The top of a microphone's head needs a rim that joins its mesh wall to its domed top grille.

- The wall is a cylinder of tinned steel wire cloth, 46 mm outside and 1 mm thick, with an open seam. The rim should hold it round until it is soldered, over about 3 mm.
- The top grille is a brass dome, 41.5 mm outside, 0.4 thick and 7 high, with a straight edge. It is soldered too, and should stand a little proud.
- A foam disc, 44 across and 1.5 thick, lies under the top and must not push through.
- The matching ring at the wall's lower end is 48.5 mm across, and the two should line up.
- Sound should pass the top as freely as possible.
- It's white, handled often, and carries no load beyond that. 20,000 a year.

Both neighbours are soldered in, so the ring is brass: C360, turned from tube and painted after soldering.

It has a seat on each side of a 2.5 mm web. The lower one is 46.1 mm across and 3 deep. The curled cloth springs out against it and stays round while it is soldered, with 0.05 mm a side for the solder. The upper one is 41.6 across and 3.5 deep, so the 7 mm dome rises 3.5 mm above the rim.

The web's opening is 39 mm. That gives the dome's edge something to stand on and overlaps the 44 mm foam by 2.5 mm all round, while most of the top stays open to sound.

Outside, a band 48.5 mm across and 4 high lines up with the lower ring. Above it the ring tapers to 45 mm at its 9 mm height, which leaves 1.7 mm of wall beside the dome.

CAD program (CadQuery, mm):

```python
"""Cap ring."""

import cadquery as cq

HEAD_R = 24.25
CAP_H = 9
CAP_BAND = 4
CAP_TOP_R = 22.5
GRILLE_R = 23
DOME_R = 20.75
CAP_SEAT = 3
DOME_SEAT = 5.5
CAP_BORE_R = 19.5
SOLDER_GAP = 0.05

upper, lower = DOME_R + SOLDER_GAP, GRILLE_R + SOLDER_GAP
ring = (
    cq.Workplane("XZ")
    .polyline([
        (HEAD_R - 0.3, 0), (HEAD_R, 0.3), (HEAD_R, CAP_BAND), (CAP_TOP_R, CAP_H), (upper, CAP_H), (upper, DOME_SEAT),
        (CAP_BORE_R, DOME_SEAT), (CAP_BORE_R, CAP_SEAT), (lower, CAP_SEAT), (lower, 0),
    ])
    .close()
    .revolve(360, (0, 0, 0), (0, 1, 0))
)

result = ring
```
